Four identical legs carry a toy drone of about 200 g, and this note covers one. Put the datum on the drone's flat belly at the leg's screw, x outward along the leg, z up. The floor is at z -29, and the foot should stand 56 mm out.

The belly is 0.9 mm thick. It offers a 1.7 x 6 mm tapping screw, driven from below at x 0, which needs 3.8 mm of its length above the belly. Two 2.2 mm holes at x 5 and x 9.5 stop the leg from turning. The belly supports the leg's top to about x 12 at the front legs, and further at the rear ones. Behind the screw a battery hatch cuts across at an angle: at x -3.5 its edge is only 2.2 mm from the leg's centre line.

Design load: 14 N upward on one foot, from a 250 mm drop. Floors are hard, and some are polished. 400,000 a year.

A leg should give on landing, so I choose PP, injection moulded and parted along its middle plane. Its top lies flat against the belly and then curves down to the foot.

It is 5.6 mm wide and 4.4 mm deep where it leaves the belly. There 14 N gives 14 x 44 / (5.6 x 4.4² / 6) = 34 MPa, about PP's yield, so the drop must be tested. Towards the foot, where the moment falls, it tapers to about 3.5 mm wide.

The screw's head sits in a 3.5 mm counterbore under a 2.2 mm pad, which leaves the required 3.8 mm of thread. Two 2 mm pegs take the twist. The heel narrows to 3.7 mm to stay behind the hatch's edge.

The foot is a rounded cross-bar, 6.6 mm in diameter and 12.6 mm long, which spreads the contact. It is cored from both ends to keep its wall even.

The part in build123d (millimetres):

```python
"""Leg. Along +x from its screw, hanging from z = 0."""

import math
from build123d import *

SEAM = 47  # height above the floor of the seam between the drone's shells; the belly lies BELLY below it
WALL = 0.9
LEAD_IN = 0.3  # chamfer on the pegs
DRAFT = 0.6  # degrees, on the pegs and the foot's cores
BELLY = 18
LARGE_CLEAR = 1.9
LARGE_SINK = 3.5
LEG_REACH = 56
LEG_PAD, LEG_PEGS, LEG_PEG_D = 2.2, [5, 9.5], 2
LEG_BACK = [(-3.5, 0), (13, 0), (42, -8), (57, -24)]  # along the leg and down from the belly
LEG_UNDER = [(-3.5, -2.8), (3, -3.8), (12, -4.4), (39.5, -10.8), (54.4, -24)]
LEG_PLAN = [(-4.5, 1.6), (0, 2.8), (15, 2.8), (58, 1.7)]  # along the leg, half width; the heel narrows to stay behind the hatch's edge
FOOT_D, FOOT_W, FOOT_CORE_D = 6.6, 12.6, 4.2
LOW = (Align.CENTER, Align.CENTER, Align.MIN)
TAPER = math.tan(math.radians(DRAFT))


def boss(d, free, root):
    """A drafted post, d across at its free end."""
    return Solid.make_cone(d / 2, d / 2 + abs(root - free) * TAPER, abs(root - free), Plane((0, 0, free), z_dir=(0, 0, math.copysign(1, root - free))))


def rod(d, z0, z1):
    return Solid.make_cylinder(d / 2, abs(z1 - z0), Plane((0, 0, min(z0, z1))))


def peg(d, free, root):
    """A boss whose free end has a lead-in."""
    post = boss(d, free, root)
    return post.chamfer(LEAD_IN, None, [min(post.edges().filter_by(GeomType.CIRCLE), key=lambda e: abs(e.center().Z - free))])


foot = (LEG_REACH, 0, BELLY - SEAM + FOOT_D / 2)
with BuildPart() as leg:
    with BuildSketch(Plane.XZ):
        with BuildLine():
            Polyline(*LEG_UNDER[2::-1], *LEG_BACK[:2])
            ThreePointArc(*LEG_BACK[1:])
            Line(LEG_BACK[-1], LEG_UNDER[-1])
            ThreePointArc(*LEG_UNDER[2:])
        make_face()
    extrude(amount=FOOT_W / 2, both=True)
    with BuildSketch(Plane.XY.offset(1)):
        Polygon(*[(x, -y) for x, y in LEG_PLAN], *LEG_PLAN[::-1], align=None)
    extrude(amount=-SEAM, mode=Mode.INTERSECT)
    with Locations(*[(x, 0) for x in LEG_PEGS]):
        add(peg(LEG_PEG_D, 2 * WALL, 0))
    with Locations(Location(foot, (90, 0, 0)), Location(foot, (-90, 0, 0))):
        Cone(FOOT_D / 2, FOOT_D / 2 - 0.2, FOOT_W / 2, align=LOW)
        add(boss(FOOT_CORE_D, 0.8, FOOT_W / 2), mode=Mode.SUBTRACT)
    fillet([e for e in leg.edges().filter_by(GeomType.CIRCLE) if abs(e.center().Y) > FOOT_W / 2 - 0.1 and e.radius > FOOT_CORE_D / 2 + 0.5], 0.8)
    add(rod(LARGE_CLEAR, -LEG_PAD, 0).fuse(rod(LARGE_SINK, -3 * LEG_PAD, -LEG_PAD)), mode=Mode.SUBTRACT)

result = leg.part
```
